- Slows a pneumatic piston valve, which would otherwise hit its metal stops hard. Target: no more than 0.5 m/s at the stop, and a shift within 50 ms.
- The piston is 16 mm across and moves 2.5 mm, driven by pilot air at 4 to 6 bar.
- The air comes and goes through one port in a bought plastic valve block: 2.35 mm bore, 4 mm deep. Both directions need slowing.
- Datum is the block's face. The piston's head lies 1.4 mm below it when shut and 3.9 mm when open.
- It must never come loose into the valve.
- 600 a year.

A 0.7 mm hole has 0.38 mm². Choked at 4 bar it passes 0.38 × 12 × 5 × 0.8 = 18 l/min of free air, or 304 ml/s. When the chamber vents, that is 61 ml/s at its own pressure. Over the piston's 201 mm² that is about 0.3 m/s, and 2.5 mm takes about 8 ms. Filling is faster, since the piston sets off before its chamber is full. Against supply air, spring and rings it needs some 41 N, or 2 bar, and there the same air takes up 304 / 3 = 101 ml/s: about 0.5 m/s, which leaves no margin. With 6 bar it sets off at some 2.5 bar and 0.6 m/s. The bare port has eleven times the area and would hardly slow anything. The opening valve's outlet then fills and holds the piston back, so it should be slower at the stop. The real speed there is to be tested, at 6 bar too. If it is over 0.5 m/s, the hole must shrink to 0.6 mm, which takes a quarter off the flow.

The shank is 2.4 mm, a 0.05 mm press in the port, and 3.5 mm long. A 4.5 mm rim, 0.8 mm thick, sets its depth and leaves 0.6 mm above the shut piston.

The length also keeps it captive. Should the press in plastic relax, the orifice can drop only 3.1 mm before it meets the open piston, and the shank's end is then still in the port.

It is brass, turned with rim, shank and bore in one chucking, then tumbled, since a burr would change so small a hole.

The part in OpenSCAD (millimetres):

```openscad
// Pilot orifice. Throttles the pilot air both ways, so that a main valve meets its stops gently. Its rim lies on the pilot block at z = 0, and the piston below keeps it captive.

$fn = 96;

PILOT_BORE = 2.35;

// a throttle in each pilot's outlet port
ORIFICE_BORE = 0.7;
ORIFICE_L = 3.5;
ORIFICE_PRESS = 0.05;
ORIFICE_RIM_D = 4.5;
ORIFICE_RIM_T = 0.8;

STEP_LEAD_IN = 0.3;

eps = 0.01;

// Half section from the rim to the shank's end.
function orifice_outside() =
    let (shank = (PILOT_BORE + ORIFICE_PRESS) / 2, rim_r = ORIFICE_RIM_D / 2)
    [
        [rim_r, -ORIFICE_RIM_T],
        [rim_r, 0],
        [shank, 0],
        [shank, ORIFICE_L - STEP_LEAD_IN],
        [shank - STEP_LEAD_IN, ORIFICE_L]
    ];

module orifice() {
    difference() {
        rotate_extrude()
            polygon(concat([[0, -ORIFICE_RIM_T]], orifice_outside(), [[0, ORIFICE_L]]));
        translate([0, 0, -ORIFICE_RIM_T - eps])
            cylinder(d = ORIFICE_BORE, h = ORIFICE_RIM_T + ORIFICE_L + 2 * eps);
    }
}

orifice();
```
